- Upright bar that holds two light panels, one above the other, in front of a horizontal arm. Two bars share each pair of panels.
- Datum: the bar's middle, at the centre of the arm's flat front face, which is 50 mm high.
- Panel backs are flat, with M6 threads on the bar's centre line at ±332 and ±592 mm. Bolts go in from behind.
- The array also turns face down. Per bar, each panel then weighs 60 N, acting 462 mm from the datum.
- A hand can pull the panel's far end, 921 mm out, with 125 N per bar.
- Dry rooms.
- Four per stand, 1,000 stands a year.

At the arm's edge, pull and weight add up to 125 x 0.896 + 60 x 0.437 = 138 N m. Square S235 tube of 25 x 25 x 2 mm has about 1,230 mm³, which gives 112 N/mm². It is sawn, drilled and welded to the arm.

A bolt through both walls would crush the tube. So each bolt clamps only the front wall: a 7 mm hole there, and behind it a 13 mm hole in the rear wall that lets a 10.5 mm head and its key pass. These holes weaken the tube. At the inner bolts the moment has fallen to 81 N m, on about 735 mm³ that remain, and the stress is again about 110 N/mm².

The rail is 1,240 mm long, 28 past the last bolts. That leaves room for an end plug and keeps the ends hidden behind the panels.

CAD program (CadQuery, mm):

```python
"""Panel rail, upright along x from the middle of its lower end. The arm is on its rear, towards +z; the brief's datum is at (620, 0, 12.5)."""

import cadquery as cq

PANEL_H = 918
GAP_Z = 6
MOUNT_Y = 130
MOUNT_HOLE = 7
RAIL = 25
RAIL_WALL = 2
RAIL_R = 3
RAIL_L = 1240
RAIL_ACCESS = 13
PANEL_DZ = (PANEL_H + GAP_Z) / 2
RAIL_HOLES = [s * PANEL_DZ + y for s in (-1, 1) for y in (-MOUNT_Y, MOUNT_Y)]


def tube(w, h, wall, r, length):
    """Steel box section along x from 0."""
    bore = (
        cq.Workplane("YZ")
        .rect(w - 2 * wall, h - 2 * wall)
        .extrude(length)
        .edges("|X")
        .fillet(r - wall)
    )
    return cq.Workplane("YZ").rect(w, h).extrude(length).edges("|X").fillet(r).cut(bore)


rail = (
    tube(RAIL, RAIL, RAIL_WALL, RAIL_R, RAIL_L)
    .copyWorkplane(cq.Workplane("XY", origin=(RAIL_L / 2, 0, RAIL / 2)))
    .pushPoints([(x, 0) for x in RAIL_HOLES])  # the bolt's head passes the rear wall and clamps the front one
    .cboreHole(MOUNT_HOLE, RAIL_ACCESS, RAIL / 2)
)

result = rail
```
